Please draw the toe cap for a toy dinosaur's right foot: three dark toes that take the knocks when it runs into furniture. Dimensions in mm; x forward from the ankle, z up with the floor at -0.2, y from the foot's middle toward the other foot.

The cap goes onto the foot's nose from the front, up to the foot's front edge, which lies at x = 54 in the middle and falls back by 2.5° toward both sides. At x = 54 and z = 5 the nose is 49.7 wide; it narrows by 0.1 a side for each mm forward, and as much for each mm up. It runs from z = 4.6 to about 29 and ends at x = 80. On the inner side it has a screw boss for a 2.2 mm screw at (72, 16), with its face at about y = 22.

A free wheel, 16 across and 9 wide, turns at (60, 7.8) and must reach the floor. Keep 2 mm of ground clearance. The cap must stay on at a 70 N pull. 60,000 a year.

A separate cap lets the toes be dark right through. Paint would chip first exactly here, and a shell of dark ABS, 2 mm thick and 1.7 mm in the sole, shows no scratch in another colour.

The cap is a hollow moulding, open at the rear, which slides over the nose with about 0.15 mm a side. Nose and cap both narrow forward, so it goes on easily. The middle toe stands out to about x = 92 and takes the first knock.

The sole lies at z = 2.1 and rises 0.5 mm toward the tip, so that it rides over small edges. A slot 10.6 mm wide leaves 0.8 mm on each side of the free wheel.

One screw on the inner side, in a shallow counterbore, locks the cap. The 70 N pull loads it in shear. On the outer toe, the farthest from the screw, the pull also acts about 40 mm to one side of it and pries the cap about its rear edge, 19 mm behind the screw, which adds about 70 x 40 / 19 = 147 N of tension. The pull is to be tested there.

The part in CadQuery (millimetres):

```python
"""Right toe."""

import math
import cadquery as cq

WALL = 2.0
SKIN_DRAFT = 2.5
BELOW = -1.0  # a half body starts this far behind its seam
LEG_LENGTH = 87
TOE_X = 54
TOE = [(40, -1, 2, 2), (90, -1, 2, 7), (85, 20, 5, 7), (75, 29, 5, 6), (40, 35, 2, 2)]
TOE_MID = [(40, -2, 2, 2), (93, -2, 2, 3), (90, 20, 8, 3), (78, 32, 8, 3), (40, 39, 2, 2)]
FAR = 45
SMALL_SCREW = {"d": 2.2, "length": 6.5, "head": 4.2, "high": 1.83, "pilot": 1.75, "clear": 2.5, "boss": 4.6, "recess": 4.6}
STRIDE = 4
TOE_HALF = 27
TOE_LEAN = (-0.1, -0.1)
SOLE_Z, TOE_SCREW, TOE_SCREW_Y = 2, (72, 16), 23.5
RISE = LEG_LENGTH * (1 - math.cos(math.radians(STRIDE)))  # of the feet in the stride
ROLLER_D = 16
ROLLER_W = 9
ROLLER = (60, ROLLER_D / 2 - RISE)


def tan(degrees):
    return math.tan(math.radians(degrees))


def xz(point, y=0.0):
    return cq.Vector(point[0], y, point[1])


def flipped(body):
    return body.mirror("XZ")


def moved_in(corners, by):
    """The corners of an anticlockwise outline whose edges are each moved inward."""
    out = []
    for k, corner in enumerate(corners):
        p, a, b = xz(corner), xz(corners[k - 1]), xz(corners[(k + 1) % len(corners)])
        u, v = (p - a).normalized(), (b - p).normalized()
        along = (u + v).normalized()
        turn = u.x * along.z - u.z * along.x
        inward = cq.Vector(-along.z, 0, along.x) * ((by[k - 1] + by[k]) / (2 * u.dot(along)))
        out.append(p + inward + along * ((by[k - 1] - by[k]) / 2 * turn / (turn * turn + 0.12)))
    return out


def pad(corners, high, wall=0.0, lean=(0, 0), about=(0, 0), below=BELOW, steps=20):
    """A flat-sided body on the +y side, with rounded corners and edges, wall inside its skin. lean: the slope of its face along x and z."""
    top, count, levels = high - wall, len(corners), []
    for rise, share in ((0, 0), (0.6, 0), (0.93, 0), (0.99, 0.45), (1, 1)):
        y = below + (top - below) * rise
        points = moved_in(corners, [wall + y * tan(SKIN_DRAFT) + share * max(c[3] - 0.55 * wall, 0.4) for c in corners])
        levels.append([p + cq.Vector(0, y + rise * (lean[0] * (p.x - about[0]) + lean[1] * (p.z - about[1])), 0) for p in points])

    def arm(i, j):
        """Where the rounding of corner i ends on its way to corner j, at each level."""
        share = min(max(corners[i][2] - 0.3 * wall, 0.6) / (levels[0][j] - levels[0][i]).Length, 0.46)
        return [level[i] + (level[j] - level[i]) * share for level in levels]

    def rail(points):
        """Points along the smooth curve that a row of control points draws up the side."""
        return cq.Edge.makeBezier(points).positions([k / steps for k in range(steps + 1)], "parameter")

    rounds = [
        [rail(arm(i, (i - 1) % count)), rail([level[i] for level in levels]), rail(arm(i, (i + 1) % count))]
        for i in range(count)
    ]
    sections = []
    for k in range(steps + 1):
        edges = []
        for i in range(count):
            start, corner, end = [row[k] for row in rounds[i]]
            edges.append(cq.Edge.makeBezier([start, corner, end]))
            edges.append(cq.Edge.makeLine(end, rounds[(i + 1) % count][0][k]))
        sections.append(cq.Wire.assembleEdges(edges))
    return cq.Workplane(obj=cq.Solid.makeLoft(sections))


def prism(corners, y0, y1):
    """A side outline, drawn straight across from y0 to y1."""
    return cq.Workplane("XZ", origin=(0, y0, 0)).polyline(corners).close().extrude(y0 - y1)


def block(x0, x1, y0, y1, z0, z1):
    return cq.Workplane("XY").box(x1 - x0, y1 - y0, z1 - z0, centered=False).translate((x0, y0, z0))


def turned(at, profile):
    """A round feature about an axis across the robot at (x, z), from a profile of (radius, y)."""
    return cq.Workplane("XY", origin=(at[0], 0, at[1])).polyline(profile).close().revolve(360, (0, 0), (0, 1))


def seam():
    """All that lies behind the seam of a half shell."""
    return block(-300, 300, -FAR, 0, -50, 300)


def toe_lobes(wall=0.0):
    side = pad(TOE, TOE_HALF, wall, TOE_LEAN, (TOE_X, 5))
    middle = pad(TOE_MID, 10.5, wall, (-0.03, 0), (TOE_X, 5))
    return side, middle


def toe_body(wall):
    """The three lobes, on a sole that rises a little toward the tip."""
    side, middle = toe_lobes(wall)
    half = side.cut(block(0, 200, -5, 4, -20, 100)).union(middle.cut(seam()))
    sole = SOLE_Z + 0.1 + 0.85 * wall
    above = prism([(TOE_X - 3 - wall, sole), (110, sole + 0.8), (110, 60), (TOE_X - 3 - wall, 60)], -FAR, FAR)
    return half.union(flipped(half)).intersect(above)


def toe_screw_seat():
    r = SMALL_SCREW["clear"] / 2
    return turned(TOE_SCREW, [(0, 20), (r, 20), (r, TOE_SCREW_Y), (2.4, TOE_SCREW_Y), (2.7, FAR), (0, FAR)])


def toe_slot(grow=0.0):
    return block(40, ROLLER[0] + ROLLER_D / 2 + grow, -ROLLER_W / 2 - 0.8 - grow, ROLLER_W / 2 + 0.8 + grow, -2, 6)


def make_right_toe():
    """Slides onto the foot's nose; one screw on the inner side holds it."""
    heel = (
        cq.Workplane("XZ")
        .center((TOE_X + 0.1) / 2, 30)
        .rect(TOE_X + 0.1, 100)
        .extrude(FAR, taper=SKIN_DRAFT)
    )
    return (
        toe_body(0)
        .cut(toe_body(WALL))
        .cut(heel)
        .cut(flipped(heel))
        .cut(toe_slot())
        .cut(toe_screw_seat())
    )


result = make_right_toe()
```
